A small cutting head hangs in front of an upright post, and this part carries it. The user sets it by hand: up and down by 10 mm, and round the post by 20 degrees each way.

Datum: post axis, at the arm's mid-height.

- Post: drawn and chromed steel tube, 22 mm in diameter.
- A flat link hangs from the arm's front end on an M6 cross screw, 102 mm in front of the post axis. The link lies against the arm's left side, 7 mm left of the axis, and swings by 20 degrees each way.
- A 60 N rearward push on the head acts 95 mm below that screw and 39 mm left of the post axis.
- The arm must grip without marking the chrome, and release with hand tools.
- Cloth passes close by, so no sharp edges.
- Yearly need: 1,000.

The push tries to turn the arm on the post with 60 N x 39 mm = 2.3 N m. That is about 210 N of friction at the post's surface, which one M6 screw can give through a split bore.

The bore is 22.2 mm, to pass drawn tube with its chrome. A 3 mm slit runs from it to 69.5 mm in front of the axis. The length matters: it leaves two cheeks 5.5 mm thick that bend easily. Closing each by 0.3 mm at the pinch screw, 23 mm from the axis, costs only about 210 N in the cheeks, so most of the screw's force reaches the post.

The bar is 14 mm wide and 24 mm high. The push bends it with 5.7 N m, which gives about 5 MPa beside the slit. It is milled from 6061-T6, softer than the chrome. The front end is rounded to 10 mm, and the part is tumbled so that cloth does not catch.

The model, in FreeCAD:

```python
"""Arm. Slit from the bore forward, so that the first screw draws it shut on the post."""

import math

import FreeCAD as App
import Part
from FreeCAD import Vector

RIGHT = Vector(1, 0, 0)
UP = Vector(0, 0, 1)
POST_D = 22
POST_BORE = POST_D + 0.2
POST_LEAD = 0.8
ARM_H = 24
ARM_W = 14
ARM_RING = 30
ARM_REACH = 102
ARM_PINCH = 23
ARM_SLIT = 3
ARM_SLIT_L = 68
ARM_TIP_R = 10
PIVOT_HOLE = 6.2


def holes(shape, points, way, d, depth):
    """Flat-ended holes from each point along a direction."""
    return shape.cut([Part.makeCylinder(d / 2, depth, p, way) for p in points])


def lead_in(shape, point, way, d, size):
    """A chamfer at the mouth of a bore."""
    cone = Part.makeCone(d / 2 + size, d / 2, size, point, way)
    cone.rotate(point, way, -90)  # the seam falls in the slit
    return shape.cut(cone)


def arm_outline():
    r = 7
    ring = ARM_RING / 2
    x = ARM_W / 2
    end = -ARM_REACH - ARM_H / 2
    # centre of the fillet between the ring and the side of the arm
    cx = x + r
    cy = -math.sqrt((ring + r) ** 2 - cx ** 2)
    k = ring / (ring + r)
    a = (math.pi + math.atan2(-cy, -cx)) / 2
    mx, my = cx + r * math.cos(a), cy + r * math.sin(a)
    edges = [
        Part.LineSegment(Vector(-x, end, 0), Vector(x, end, 0)),
        Part.LineSegment(Vector(x, end, 0), Vector(x, cy, 0)),
        Part.Arc(Vector(x, cy, 0), Vector(mx, my, 0), Vector(k * cx, k * cy, 0)),
        Part.Arc(Vector(k * cx, k * cy, 0), Vector(0, ring, 0), Vector(-k * cx, k * cy, 0)),
        Part.Arc(Vector(-k * cx, k * cy, 0), Vector(-mx, my, 0), Vector(-x, cy, 0)),
        Part.LineSegment(Vector(-x, cy, 0), Vector(-x, end, 0)),
    ]
    return Part.Face(Part.Wire([e.toShape() for e in edges]))


def slit_outline():
    """The bore and the slit in one profile."""
    r = POST_BORE / 2
    x = ARM_SLIT / 2
    y = -math.sqrt(r ** 2 - x ** 2)
    edges = [
        Part.Arc(Vector(x, y, 0), Vector(0, r, 0), Vector(-x, y, 0)),
        Part.LineSegment(Vector(-x, y, 0), Vector(-x, -ARM_SLIT_L, 0)),
        Part.Arc(Vector(-x, -ARM_SLIT_L, 0), Vector(0, -ARM_SLIT_L - x, 0), Vector(x, -ARM_SLIT_L, 0)),
        Part.LineSegment(Vector(x, -ARM_SLIT_L, 0), Vector(x, y, 0)),
    ]
    return Part.Face(Part.Wire([e.toShape() for e in edges]))


low = Vector(0, 0, -ARM_H / 2)
arm = arm_outline().translated(low).extrude(UP * ARM_H)
tip = [
    e for e in arm.Edges
    if e.CenterOfMass.y < -ARM_REACH - ARM_H / 2 + 0.01 and abs(e.CenterOfMass.z) > ARM_H / 2 - 0.01
]
arm = arm.makeFillet(ARM_TIP_R, tip)
arm = arm.cut(slit_outline().translated(low).extrude(UP * ARM_H))
arm = lead_in(arm, low, UP, POST_BORE, POST_LEAD)
arm = holes(arm, [Vector(-ARM_W / 2, -y, 0) for y in (ARM_PINCH, ARM_REACH)], RIGHT, PIVOT_HOLE, ARM_W)

result = arm
Part.show(result)
```
